Ball-rail carriages must not run off their rails. We need one block that stops them, on two sizes of rail, 600 a year.

The block stands on the flat wall that carries the rail, just past the rail's end. Datum: the rail's end, on its centre line, at the wall. The wall has two M3 threads 4 mm beyond the end and 4.5 mm to either side of the centre line.

The smaller carriage is 20 mm wide, and its end face spans 2 to 10 mm above the wall. The larger is 27 mm wide and spans 3 to 13 mm. On the larger rail, a moving plate sweeps over the block 13 mm above the wall.

If a homing run fails, the stalled motor pushes the carriage against the block with 36 N. Dry, indoors.

One height has to meet both carriages and still pass under the moving plate. A 12 mm block meets the small carriage's end face over its full height and the large one's over 9 mm, with 1 mm left under the plate.

It is milled from aluminium 6061-T6, 8 x 18 x 12 mm, and anodised. With the screws in its middle, its front face lines up with the rail's end.

The worst push acts at the top edge: 36 x 12 = 432 N mm. The block would tip about its far edge, 4 mm from the screws, so the two share 432/4 = 108 N. That is light work for M3.

The screw heads sit in 6 mm counterbores, 5 mm deep, so nothing stands up into the plate's path. The upright edges are rounded to 1 mm. The block is symmetrical and cannot be fitted the wrong way round.

The model, in CadQuery:

```python
"""End stop. The origin is the middle of its foot, on the wall, 4 mm beyond the rail's end; x runs along the rail, and z away from the wall."""

import cadquery as cq

CLEAR = {3: 3.4, 4: 4.5, 5: 5.5}
CBORE_D = 6
STOP_L, STOP_W, STOP_H, STOP_SEAT, STOP_SCREWS = 8, 18, 12, 7, (-4.5, 4.5)

result = (
    cq.Workplane("XY")
    .box(STOP_L, STOP_W, STOP_H, centered=(True, True, False))
    .edges("|Z")
    .fillet(1)
    .faces(">Z")
    .workplane(origin=(0, 0, STOP_H))
    .pushPoints([(0, y) for y in STOP_SCREWS])
    .cboreHole(CLEAR[3], CBORE_D, STOP_H - STOP_SEAT)
)
```
